A console's screen stays at any angle because friction washers are squeezed on its hinge. This shaft holds the stack together and stops the washers from turning.

From the drawer wall's inner face inwards, the stack is:
- a fixed leaf, 3 mm
- a washer, 1.5 mm
- the moving arm, 3 mm, with a 10 mm round bore
- a washer, 1.5 mm
- disc springs with a 6.2 mm bore, 6.7 mm high when loaded
- a plain washer, 1.6 mm, and a lock nut.

Leaf and friction washers have holes 10.1 mm round with flats 7.25 mm apart. The wall is 1.2 mm thick with a 13 mm hole at the axis, and a drawer slide runs directly on its outside. Clamping force is 1,600 N, friction torque 2.5 N m. The nut is adjusted in service. Each console has two hinges, which makes 4,000 shafts a year.

The slide outside the wall leaves no room for a normal head, so mine is only 1.1 mm thick and 12 mm across and sinks into the wall's hole. It bears on about 47 mm² of the leaf, or 34 MPa.

The journal is 9.85 mm round with flats 7 mm apart. It keys leaf and washers but lets the arm turn. It is 8.6 mm long, 0.4 mm less than the stack, so the springs press on the washer and not on the shaft's shoulder.

The springs' bore leads to a 6 mm stem with an M6 thread. At 1,600 N its 20 mm² carry 80 MPa. The 26.5 mm under the head leave about 2 mm beyond a 7 mm lock nut. I turn the shaft from C45 bar, mill the flats, then harden and nickel-plate it.

The model, in FreeCAD:

```python
"""Hinge shaft."""

import FreeCAD as App
import Part
from FreeCAD import Vector

T_LEAF = 3
WASHER_T = 1.5
SHAFT_CHAMFER = 0.7
BORE = 10
JOURNAL = 9.85
FLATS = 7
SHAFT_HEAD = (12, 1.1)
SHAFT_THREAD = 6
SHAFT_L = 26.5
STACK = 2 * T_LEAF + 2 * WASHER_T
JOURNAL_L = STACK - 0.4

journal = Part.makeCylinder(JOURNAL / 2, JOURNAL_L).common(
    Part.makeBox(FLATS, BORE, JOURNAL_L, Vector(-FLATS / 2, -BORE / 2, 0))
)
thread = Part.makeCylinder(SHAFT_THREAD / 2, SHAFT_L)
top_edges = [e for e in thread.Edges if e.BoundBox.ZMin > SHAFT_L - 0.01]
thread = thread.makeChamfer(SHAFT_CHAMFER, top_edges)
head = Part.makeCylinder(SHAFT_HEAD[0] / 2, SHAFT_HEAD[1], Vector(0, 0, -SHAFT_HEAD[1]))

result = journal.multiFuse([thread, head]).removeSplitter()
Part.show(result)
```
